In a fan motor whose magnet turns outside the coils, this part holds the magnet, closes its magnetic path and carries the impeller at 4,000 rpm. Measured back from its front face, a four-pole ring magnet, 46.9 mm outside and 41 mm inside, must lie from 4 to 17 mm, and the insulator of the fixed windings begins at 3.1 mm, the windings themselves at 3.4 mm; at the centre a brass bush with a 9 mm neck and an 11 mm head joins it to the shaft, and the impeller's hub fits over a 48.8 mm outside, with seven 1.8 mm studs at 18 mm radius. The rotor can drop 0.3 mm toward the windings, cooling air has to pass through the front to reach them, the air may be at 50 °C, and 100,000 are needed a year.

The magnetic path calls for soft steel, and the shape for drawing: DC01 sheet, 1 mm thick, is blanked, drawn in one stroke, trimmed, pierced and zinc plated.

The inside measures 46.8 mm, so the magnet is 0.1 mm tight and centres itself. The outer corner has a 4 mm radius, which suits the draw; inside that leaves 3 mm. The corner therefore begins 4 mm behind the front face, just where the magnet must end, and the magnet pressed flush with the rim meets it there.

The 9 mm centre hole takes the bush. Seven 2 mm holes at 18 mm radius pass the studs with 0.1 mm of play all round. Seven vents of 5 mm at 13 mm radius lie midway between the studs and clear of the bush's head. All are pierced after drawing, so that they stay round and in place.

CAD program (OpenSCAD, mm):

```openscad
// Rotor cup.

$fn = 96;

VANES = 7;
STUD_R = 18;
CUP_D = 48.8;
CUP_T = 1;
CUP_H = 17;
CUP_CORNER = 4;
VENT_D = 5;
VENT_R = 13;
CUP_HOLE_D = 9;
STUD_HOLE_D = 2;

eps = 0.01;

// Cylinder hanging down from z = 0, with a rounded top edge
module rounded_cylinder(d, h, corner) {
    rotate_extrude()
        hull() {
            translate([0, -h]) square([d / 2, h - corner]);
            translate([0, -h]) square([d / 2 - corner, h]);
            translate([d / 2 - corner, -corner]) circle(r = corner);
        }
}

// Hole through the top of the cup
module hole(d) {
    translate([0, 0, -CUP_T - eps])
        cylinder(d = d, h = CUP_T + 2 * eps);
}

module polar_array(r, start, count) {
    for (i = [0 : count - 1])
        rotate(start + i * 360 / count)
            translate([r, 0, 0])
                children();
}

module cup() {
    difference() {
        rounded_cylinder(CUP_D, CUP_H, CUP_CORNER);
        translate([0, 0, -CUP_T])
            rounded_cylinder(CUP_D - 2 * CUP_T, CUP_H - CUP_T + eps, CUP_CORNER - CUP_T);

        hole(CUP_HOLE_D);
        polar_array(VENT_R, 180 / VANES, VANES) // the impeller has seven vanes, with one vent under each
            hole(VENT_D);
        polar_array(STUD_R, 0, VANES)
            hole(STUD_HOLE_D);
    }
}

cup();
```
